A lift cylinder's rod pushes down on an undercarriage that is guided by posts. Between the two goes a piece that passes the push but as little side force and bending as possible. Heights are from the seat's floor.
- Seat: a round recess, 140 across and 4 deep, in a steel plate.
- Rod: 139.9 across. Its end is a dome of R200 with a flat 80 across, 8 up.
- Three 20 mm screw shoulders pass from plate to rod, on a 22 radius.
- The cylinder's underside is 19 up.
- Push: 196 kN, 380 at relief pressure.
- The rod must be free to shift 1.5 mm any way, and to tilt by a few thousandths.
- Greased at assembly. 120 a year.

The piece has to slide under one face and swivel under the other, both heavily loaded and slow. Phosphor bronze against greased steel does that. It is a simple ring, turned from tube.

The outside is 137, so in its 140 seat it can slide 1.5 each way. The 90 bore is wider than the rod's flat, so only the dome bears. It also clears the screws by 13.

The top is a cup of R200 to match the dome, from radius 45.5 to 67.5. That is 7,810 mm²: 25 MPa at full load and 49 at relief. Hoop tension as the dome spreads the ring comes on top, so it needs a proof load.

The ring is 8.7 high at its bore and 15.7 at its rim, which leaves 3.3 under the cylinder. Edges are broken by 0.5, so that they don't scrape off the grease. This includes the cup's inner edge, at the bore, because the dome slides on it. A sharp edge there would add only 140 mm² of cup, under 2%, and would scrape the grease off the dome.

The part in CadQuery (millimetres):

```python
"""Rod saddle. Its cup and its underside are greased with MoS2 paste."""

from math import sqrt
import cadquery as cq

LEAD_IN = 1
EDGE_BREAK = 0.5
LOBED_Z = 395
LOBED_T = 35
LOBED_TOP = LOBED_Z + LOBED_T
ROD_D = 140
ROD_SEAT = 4
ROD_BALL_R, ROD_FLAT_D, SADDLE_BORE, SADDLE_FLOAT = 200, 80, 90, 1.5  # the rod's domed foot tilts in a saddle that slides on the steel plate, so the posts take the side loads
ROD_SHOULDER_L = 40
ROD_END_PLAY = 1
ROD_Z, SADDLE_Z, SADDLE_D = LOBED_Z - ROD_END_PLAY + ROD_SHOULDER_L, LOBED_TOP - ROD_SEAT, ROD_D - 2 * SADDLE_FLOAT


def on_dome(r, flat_z=0):
    """Radius and height of a point on the rod's domed foot, whose flat lies at flat_z."""
    return r, flat_z + sqrt(ROD_BALL_R ** 2 - (ROD_FLAT_D / 2) ** 2) - sqrt(ROD_BALL_R ** 2 - r ** 2)


SADDLE_CUP = [on_dome(r, ROD_Z - SADDLE_Z) for r in (SADDLE_D / 2 - LEAD_IN, SADDLE_BORE / 2 + EDGE_BREAK)]
SADDLE_CUP_MID = on_dome((SADDLE_CUP[0][0] + SADDLE_CUP[1][0]) / 2, ROD_Z - SADDLE_Z)
SADDLE_H = SADDLE_CUP[0][1]
SADDLE_OUTSIDE = [(SADDLE_D / 2 - EDGE_BREAK, 0), (SADDLE_D / 2, EDGE_BREAK), (SADDLE_D / 2, SADDLE_H - EDGE_BREAK), (SADDLE_D / 2 - EDGE_BREAK, SADDLE_H)]
SADDLE_INSIDE = [(SADDLE_BORE / 2, SADDLE_CUP[1][1] - EDGE_BREAK), (SADDLE_BORE / 2, EDGE_BREAK), (SADDLE_BORE / 2 + EDGE_BREAK, 0)]

result = (
    cq.Workplane("XZ")
    .moveTo(*SADDLE_CUP[0])
    .threePointArc(SADDLE_CUP_MID, SADDLE_CUP[1])
    .polyline(SADDLE_INSIDE + SADDLE_OUTSIDE, includeCurrent=True)
    .close()
    .revolve(360, (0, 0, 0), (0, 1, 0))
)
```
